Pinion for a rack drive that pushes a laden mast out of a truck and back. There are two on a common shaft line, so 40 a year.

The rack is module 3 with 20 degree teeth, 30 wide, in C45. Its pitch line is 40.5 from the shaft's axis. The shaft is 40 mm and ends 4 short of the wall that the rack is fixed to. Its keyway takes a 12 x 8 x 45 key that starts 5.5 from the shaft's end. The two pinions face opposite ways; their keys are in line, and so are the teeth of their racks. The pinion must not wander along the shaft, and it has to come off with ordinary tools.

Each pinion pushes 3 kN continuously and 6 kN at peak, in both directions. The surroundings carry steel swarf. Inboard of the rack there is free room to 47 from the axis, where the heads of the rack's screws pass, and for 55 along the shaft.

A pitch radius of 40.5 at module 3 means 27 teeth, enough to avoid undercut. One tooth is centred on the keyway, so that both pinions mesh with their racks at once. The toothed part is 28 wide, a little less than the rack. It sits flush with the shaft's end, so 26 of that meets the rack. The other 2 stand inboard, where the tips, at 43.5 from the axis, pass the screw heads with 3.5 to spare. At peak, a tooth's root sees about 6,000 / (26 x 3 x 0.35) = 220 MPa. That suits 42CrMo4, which is toughened after hobbing and then ground in the bore.

The key is longer than the teeth are wide. A hub of 24 brings the length to 52, so the pinion covers the whole key. With 243 N m at peak, the full length is worth having. The hub is 66 across and lies inboard, beside the rack.

An M8 thread in the hub, right over the keyway, takes a set screw that presses on the key and stops the pinion from wandering. Once the shaft is out of the truck, loosen it and the pinion pulls off.

The part in FreeCAD (millimetres):

```python
"""Reach pinion."""

import math
import FreeCAD as App
import Part
from FreeCAD import Vector

UP = Vector(0, 0, 1)
FORE = Vector(1, 0, 0)
SIDES = (-1, 1)  # the two flanks of a tooth
LEAD = 0.8  # the chamfer of bores and shaft ends
MODULE = 3
BACKLASH = 0.2
REACH_TEETH = 27
RACK_WIDE = 30
SHAFT_D = 40
PINION_HUB, PINION_HUB_D = 24, 66
KEY_WIDE = 12
REACH_KEYWAY = (KEY_WIDE, SHAFT_D / 2 + 3.3)


def keyway(wide, reach, long):
    return Part.makeBox(reach, wide, long, Vector(0, -wide / 2, 0))


def rod(d, at, way, length):
    return Part.makeCylinder(d / 2, length, at, way)


def mouths(d, long):
    """The lead-ins of a bore."""
    return [
        Part.makeCone(d / 2 + LEAD, d / 2, LEAD),
        Part.makeCone(d / 2, d / 2 + LEAD, LEAD, Vector(0, 0, long - LEAD)),
    ]


def gear(teeth):
    """An involute spur gear of 20 degrees with a tooth on +x."""
    pitch, pressure = MODULE * teeth / 2, math.radians(20)
    base, root, tip = pitch * math.cos(pressure), pitch - 1.25 * MODULE, pitch + MODULE

    def flank(r, side, k):
        roll = math.acos(min(base / r, 1))
        half = (math.pi * MODULE / 2 - BACKLASH) / (2 * pitch) + math.tan(pressure) - pressure - math.tan(roll) + roll
        angle = side * half + 2 * math.pi * k / teeth
        return Vector(r * math.cos(angle), r * math.sin(angle), 0)

    edges, low = [], max(base, root)
    for k in range(teeth):
        rise, fall = ([flank(r, side, k) for r in (low, (low + tip) / 2, tip)] for side in SIDES)
        if base > root:
            edges.append(Part.LineSegment(flank(root, -1, k), rise[0]).toShape())
        edges.append(Part.Arc(*rise).toShape())
        edges.append(Part.LineSegment(rise[2], fall[2]).toShape())
        edges.append(Part.Arc(*fall[::-1]).toShape())
        if base > root:
            edges.append(Part.LineSegment(fall[0], flank(root, 1, k)).toShape())
        edges.append(Part.LineSegment(flank(root, 1, k), flank(root, -1, k + 1)).toShape())
    return Part.Face(Part.Wire(edges))


wide = RACK_WIDE - 2
long = wide + PINION_HUB
pinion = gear(REACH_TEETH).extrude(Vector(0, 0, wide))
pinion = pinion.fuse(rod(PINION_HUB_D, Vector(0, 0, wide), UP, PINION_HUB)).removeSplitter()
pinion = pinion.cut(rod(SHAFT_D, Vector(0, 0, 0), UP, long))
pinion = pinion.cut(keyway(*REACH_KEYWAY, long))
for mouth in mouths(SHAFT_D, long):
    pinion = pinion.cut(mouth)
pinion = pinion.cut(rod(8, Vector(SHAFT_D / 2, 0, wide + PINION_HUB / 2), FORE, 15))

result = pinion.removeSplitter()
Part.show(result)
```
